- Upper half of a drone's folding arm, with motor and propeller drive. One shape serves all four corners: 400,000 a year.
- Datum: hinge axis; x to the rotor, z up from the closed arm's underside.
- Hinge post: 7.0 across at z 0, tapering 0.7° a side. A ring above stops the root at z 7.45. Body stops meet either flank, 11.2 − 0.051x from the centreline.
- Motor: 8.5 x 20, upright at x 74, top z 9. Rotor shaft at x 86 in two 2 x 5 x 2.5 bearings, undersides z −3 and 7.5. Gear centres 12 ±0.1.
- Bottom cover: 1.0 plate from z 0, with a 9.5 hole at the hinge and a sump round motor and bearing tube. The bosses for its 1.4 x 4 screws end at z 2.15: in 3.45 sockets at x 29.5 and 60, on a flat seat at x 95.2. Its detent tongue, 7.2 wide, springs up to z 3.5 between the hinge and x 25.
- Lamp board: 22 x 6.4 x 0.8, centred at x 44, underside z 3.2. Ribs above keep it down.
- Gear cap: sits at z 10; two legs, 5 wide, 12.25 each side of the rotor, catch under an edge at z 3.
- Four wires, up to 1.0 thick with the plug already on, leave at the root.
- Lift 0.69 N.

Gear centres matter most here. Motor socket and both bearing seats are therefore in this one moulding, and no joint between parts can shift them. The bearing seats are 0.04 mm tight. The socket grips the motor over 3 mm with 0.08 mm of interference.

ABS at 1.0 mm walls gives a light channel, which the cover closes into a box. Full lift bends the root by only 0.69 x 86 = 59 N mm. The beam narrows from 22 mm wide at the hinge to about 15 at the pod.

The hinge bore carries the post's taper with 0.2 mm of play. Two ribs tie its tube to the root's wall. A curved slot in the root's top lets the wires out. A 1.3 mm slit at the back opens into it, so plugged wires are laid in sideways. The shape is the same on both sides of its centreline, so it fits left and right.

The model, in CadQuery:

```python
"""Arm."""

import math
import cadquery as cq

ARM_L = 86
WALL, THIN = 1.1, 1.0  # most ribs; walls and the ribs over the lamp board
DRAFT = 0.012  # 0.7 degrees
SMALL = (1.4, 4)
SMALL_PILOT = 1.1
SMALL_BOSS = 3.2
ROOT_W, ARM_TAPER = 11.2, 0.051
ROOT_R, ROOT_FLANK = 8.4, 3.3  # round root, and the shoulders that meet the stops
ARM_H, BEAM_H, ARM_CHAMFER = 7.4, 6.6, 1.2  # heights of panel and beam; inset of the top edges
PANEL_END, PANEL_NOSE = 44, 9
POD_R, LOBE_R, POD_BLEND = 13.5, 6.8, 10
MOUNT_Z = 10
POD_H = 11
CAP_LEG = (5, 3.8)
CAP_CATCH = 3.15
POST_D = 7
POST_PLAY = 0.2
TUBE_R, WIRE_SLOT_R, WIRE_SLOT_ARC, WIRE_SLIT = 4.65, 7.2, 160, 1.3
SPOKE_ANGLE, SPOKE_Z = 78, 4.3  # ribs that take the arm's twist into the hinge tube, above the wires
COVER_SCREWS, POD_SCREW, COVER_SEAT, WEB_Z = (29.5, 60), ARM_L + 9.2, 1.15, 3.5
FOLD_STOP = 25  # where the folded rear arm meets its stop
LENS_AT = 44
LAMP_Z = 3.2
LAMP_BOARD = (22, 6.4, 0.8)
MODULE = 0.3
PINION_TEETH = 11
GEAR_TEETH = 69
CENTRES = MODULE * (PINION_TEETH + GEAR_TEETH) / 2
MOTOR_X, MOTOR_Z = ARM_L - CENTRES, MOUNT_Z - THIN
MOTOR_D = 8.5
SOCKET_L, SOCKET_GRIP = 5.4, 3
BEARING_OD = 5
BEARING_H = 2.5
TUBE_END = -3
BEARING_ZS = (MOUNT_Z - BEARING_H, TUBE_END)
GRIP = 0.04
MOTOR_GRIP = 0.08


def polar(radius, angle, about=(0, 0)):
    return about[0] + radius * math.cos(math.radians(angle)), about[1] + radius * math.sin(math.radians(angle))


def inset(corners, by):
    """An anticlockwise outline (x, y, radius) moved inward, by one amount or by one for each edge."""
    count = len(corners)
    by = by if isinstance(by, list) else [by] * count
    moved = []
    for i, corner in enumerate(corners):
        before, here, after = (cq.Vector(*corners[(i + k) % count][:2]) for k in (-1, 0, 1))
        a, b = (here - before).normalized(), (after - here).normalized()
        turn = a.cross(b).z
        point = here + (b * by[i - 1] - a * by[i]) * (1 / turn)
        radius = [max(corner[2] - math.copysign(1, turn) * min(by[i - 1], by[i]), 0.3)] if len(corner) > 2 else []
        moved.append((point.x, point.y, *radius))
    return moved


def outline(corners):
    """The wire around corners (x, y) or (x, y, radius)."""
    runs = []
    for i, corner in enumerate(corners):
        before, here, after = (cq.Vector(*corners[(i + k) % len(corners)][:2]) for k in (-1, 0, 1))
        a, b = (here - before).normalized(), (after - here).normalized()
        reach = corner[2] * math.tan(a.getAngle(b) / 2) if len(corner) > 2 else 0
        runs.append((here - a * reach, a, here + b * reach))
    edges = []
    for (start, way, end), (following, _, _) in zip(runs, runs[1:] + runs[:1]):
        if (end - start).Length > 1e-6:
            edges.append(cq.Edge.makeTangentArc(start, way, end))
        if (following - end).Length > 1e-6:
            edges.append(cq.Edge.makeLine(end, following))
    return cq.Wire.assembleEdges(edges)


def oblong(x, y, width, length):
    return [(x + i * width / 2, y + j * length / 2) for i, j in ((-1, -1), (1, -1), (1, 1), (-1, 1))]


def stack(shape, *levels):
    """One outline at several (height, inset) levels, with straight flanks between them."""
    wires = [(z, shape(by) if callable(shape) else outline(inset(shape, by))) for z, by in levels]
    return cq.Solid.makeLoft([wire.moved(cq.Location(cq.Vector(0, 0, z))) for z, wire in wires], True)


def drafted(corners, root, tip):
    """A pad, rib or pocket that narrows from the height of its root to that of its tip."""
    return stack(corners, (root, 0), (tip, DRAFT * abs(tip - root)))


def rib(a, b, root, tip, thickness=THIN):
    """A rib from a to b, that thick at its tip."""
    a, b = cq.Vector(*a), cq.Vector(*b)
    across = (b - a).normalized().cross(cq.Vector(0, 0, 1)) * (thickness / 2 + DRAFT * abs(tip - root))
    return drafted([(p.x, p.y) for p in (a + across, b + across, b - across, a - across)], root, tip)


def pin(at, diameter, tip, root, draft=DRAFT):
    """A round boss or cored hole with that diameter at its tip, which widens toward its root."""
    length = abs(root - tip)
    origin, way = cq.Vector(*at, tip), cq.Vector(0, 0, math.copysign(1, root - tip))
    if draft:
        return cq.Solid.makeCone(diameter / 2, diameter / 2 + draft * length, length, origin, way)
    return cq.Solid.makeCylinder(diameter / 2, length, origin, way)


def bore(at, diameter, z0, z1):
    return pin(at, diameter, z0, z1, 0)


def mouth(at, diameter, z, way, size=0.25):
    """The lead-in of a hole that opens at z, upward (way 1) or downward (-1)."""
    return pin(at, diameter - size, z - 1.5 * size * way, z, 1)


def group(*shapes):
    """Several shapes to be added or cut together."""
    return cq.Workplane("XY").newObject(shapes)


def arm_width(s):
    return ROOT_W - ARM_TAPER * s


BEAM = [(ROOT_FLANK, -arm_width(ROOT_FLANK), 0.6), (ARM_L - 6, -arm_width(ARM_L - 6)), (ARM_L - 6, arm_width(ARM_L - 6)), (ROOT_FLANK, arm_width(ROOT_FLANK), 0.6)]


def pod_outline(by=0.0):
    """The round pod and the motor's lobe, with a hollow blend on each side."""
    a, b = POD_R + POD_BLEND, LOBE_R + POD_BLEND
    back = (CENTRES ** 2 + a ** 2 - b ** 2) / (2 * CENTRES)
    pod, lobe = cq.Vector(ARM_L, 0), cq.Vector(MOTOR_X, 0)
    blends = [cq.Vector(ARM_L - back, side * math.sqrt(a ** 2 - back ** 2)) for side in (-1, 1)]
    on_pod, on_lobe = ([centre + (blend - centre).normalized() * (radius - by) for blend in blends] for centre, radius in ((pod, POD_R), (lobe, LOBE_R)))
    hollow = [blend + ((p + q) * 0.5 - blend).normalized() * (POD_BLEND + by) for blend, p, q in zip(blends, on_pod, on_lobe)]
    arcs = [
        (on_pod[0], cq.Vector(ARM_L + POD_R - by, 0), on_pod[1]),
        (on_pod[1], hollow[1], on_lobe[1]),
        (on_lobe[1], cq.Vector(MOTOR_X - LOBE_R + by, 0), on_lobe[0]),
        (on_lobe[0], hollow[0], on_pod[0]),
    ]
    return cq.Wire.assembleEdges([cq.Edge.makeThreePointArc(*arc) for arc in arcs])


def panel_outline(by=0.0):
    """The round nose of the raised panel."""
    return outline(inset([(-20, -14), (PANEL_END - 13, -14), (PANEL_END + 3, 0, PANEL_NOSE), (PANEL_END - 13, 14), (-20, 14)], by))


def beam_step(wall=0.0):
    """What lies above the beam, beyond its raised panel."""
    low = BEAM_H - wall
    return (
        cq.Workplane("XY", origin=(55, 0, low))
        .box(70, 26, 2, centered=(True, True, False))
        .cut(stack(panel_outline, (low - 0.5, wall - 0.5), (low + 2.5, wall + 2.5)))
    )


def pod_room(top):
    return stack(pod_outline, (0, THIN), (top, THIN + DRAFT * top))


def leg_ways():
    """Slots in the pod's deck for the cap's legs, and the windows in its wall where they catch."""
    slots = [drafted(oblong(ARM_L, side * POD_R, CAP_LEG[0] + 0.6, 6.8), MOTOR_Z - 0.5, MOUNT_Z).intersect(pod_room(MOUNT_Z)) for side in (1, -1)]
    return slots + [stack(oblong(ARM_L, side * (POD_R - 0.5), CAP_LEG[0], 3), (0, -0.2), (CAP_CATCH - 0.15, 0)) for side in (1, -1)]


def arm_room():
    return (
        cq.Workplane(obj=stack(BEAM, (0, [THIN] * 3 + [1.4]), (ARM_H - 2.2, [THIN + 0.07] * 3 + [1.47]), (ARM_H - THIN, [THIN + 0.85] * 3 + [1.5])))
        .cut(beam_step(THIN))
        .union(pin((0, 0), 2 * (ROOT_R - THIN - 0.1), ARM_H - THIN, 0))
        .union(pod_room(MOTOR_Z))
    )


def wire_slot(z0, z1):
    inner, outer = TUBE_R + 0.15, WIRE_SLOT_R
    radius, end_r = (inner + outer) / 2, (outer - inner) / 2
    start, end = 180 - WIRE_SLOT_ARC / 2, 180 + WIRE_SLOT_ARC / 2
    return (
        cq.Workplane("XY", origin=(0, 0, z0))
        .moveTo(*polar(outer, start))
        .threePointArc((-outer, 0), polar(outer, end))
        .threePointArc(polar(end_r, end + 90, polar(radius, end)), polar(inner, end))
        .threePointArc((-inner, 0), polar(inner, start))
        .threePointArc(polar(end_r, start - 90, polar(radius, start)), polar(outer, start))
        .close()
        .extrude(z1 - z0)
        .val()
    )


def make_arm():
    """Upper half of an arm. It holds the motor and both bearings, so that one tool fixes the gears' centres."""
    roof, boss_z = BEAM_H - THIN, COVER_SEAT + THIN
    rotor, motor = (ARM_L, 0), (MOTOR_X, 0)
    bosses = [(COVER_SCREWS[0], ARM_H - THIN), (COVER_SCREWS[1], roof), (POD_SCREW, MOTOR_Z)]
    arm = (
        cq.Workplane(obj=stack(BEAM, (THIN, 0), (ARM_H - 1.8, 0.06), (ARM_H, [ARM_CHAMFER] * 3 + [0.09])))
        .cut(beam_step())
        .union(pin((0, 0), 2 * (ROOT_R - DRAFT * (ARM_H - THIN)), ARM_H, THIN))
        .union(stack(pod_outline, (THIN, 0), (POD_H - 0.4, 0.12), (POD_H, 0.4)))
        .cut(arm_room())
        .cut(stack(pod_outline, (MOUNT_Z, THIN + DRAFT * MOUNT_Z), (POD_H, THIN + 0.05)))
    )
    # hinge tube with its spokes, and the slot and slit by which the wires are laid in
    arm = (
        arm.union(pin((0, 0), 2 * TUBE_R, 0, ARM_H - THIN + 0.1))
        .union(group(*(rib(polar(TUBE_R - 0.5, angle), polar(ROOT_R - 0.7, angle), ARM_H - THIN + 0.1, SPOKE_Z, WALL) for angle in (SPOKE_ANGLE, -SPOKE_ANGLE))))
        .cut(group(pin((0, 0), POST_D + POST_PLAY - 2 * DRAFT * ARM_H, ARM_H, 0), mouth((0, 0), POST_D + POST_PLAY, 0, -1, 0.15)))
        .cut(group(wire_slot(ARM_H - 1.3, ARM_H), stack(oblong(-ROOT_R, 0, 4, WIRE_SLIT), (THIN, 0), (ARM_H, -0.35))))
    )
    # screw bosses with their web, ribs behind the stops and ribs over the lamp board
    arm = (
        arm.union(group(*(pin((s, 0), SMALL_BOSS, boss_z, top + 0.1) for s, top in bosses)))
        .union(group(
            rib((TUBE_R - 0.5, 0), (COVER_SCREWS[0], 0), ARM_H - THIN + 0.1, WEB_Z + 0.5, WALL),
            rib((LENS_AT + 12, 0), (COVER_SCREWS[1] + 3.5, 0), roof + 0.1, WEB_Z, WALL),
        ))
        .union(group(*(
            rib((s, side * (arm_width(s) - 3.5)), (s, side * (arm_width(s) - 0.9)), ARM_H - THIN + 0.1, boss_z + 0.3, WALL)
            for s in (13, FOLD_STOP) for side in (1, -1)
        )))
        .union(group(*(
            rib((s, -2.5), (s, 2.5), top + 0.1, LAMP_Z + LAMP_BOARD[2] + 0.2)
            for s, top in ((LENS_AT - 3.5, ARM_H - THIN), (LENS_AT + 6, roof))
        )))
    )
    # bearing tube and motor socket
    arm = (
        arm.union(group(
            pin(rotor, BEARING_OD + 2 * THIN, TUBE_END, MOTOR_Z + 0.1),
            pin(motor, MOTOR_D + 2 * THIN + 0.1, MOTOR_Z - SOCKET_L, MOTOR_Z + 0.1),
        ))
        .union(group(
            stack(pod_outline, (roof, THIN / 2), (MOTOR_Z + 0.1, THIN / 2))
            .intersect(drafted(oblong(MOTOR_X - 6.3, 0, 8, 20), MOTOR_Z + 0.1, roof))
        ))
        .union(group(
            rib((MOTOR_X + 4.6, 0), (ARM_L - 3, 0), MOTOR_Z + 0.1, WEB_Z + 0.3, WALL),
            rib((ARM_L + 3, 0), (ARM_L + POD_R - 0.7, 0), MOTOR_Z + 0.1, WEB_Z, WALL),
        ))
        .cut(group(*(bore(rotor, BEARING_OD - GRIP, z, z + BEARING_H) for z in BEARING_ZS)))
        .cut(group(
            pin(rotor, BEARING_OD - 0.9, BEARING_ZS[0], TUBE_END + BEARING_H),
            mouth(rotor, BEARING_OD, MOUNT_Z, 1, 0.15),
            mouth(rotor, BEARING_OD, TUBE_END, -1, 0.1),
        ))
        .cut(group(bore(motor, MOTOR_D - MOTOR_GRIP, MOTOR_Z - SOCKET_GRIP, MOTOR_Z), bore(motor, 5, MOTOR_Z, MOUNT_Z)))
        .cut(group(
            pin(motor, MOTOR_D + 0.1, MOTOR_Z - SOCKET_GRIP, MOTOR_Z - SOCKET_L),
            mouth(motor, MOTOR_D - 0.07, MOTOR_Z - SOCKET_GRIP, -1, 0.08),
        ))
        .cut(group(*(pin((s, 0), SMALL_PILOT - 0.05, COVER_SEAT + SMALL[1] + 0.55, boss_z) for s, _ in bosses)))
        .cut(group(*leg_ways(), *(bore(polar(7.2, angle, rotor), 4, MOTOR_Z, MOUNT_Z) for angle in (50, 105, -50, -105))))
    )
    return arm


result = make_arm()
```
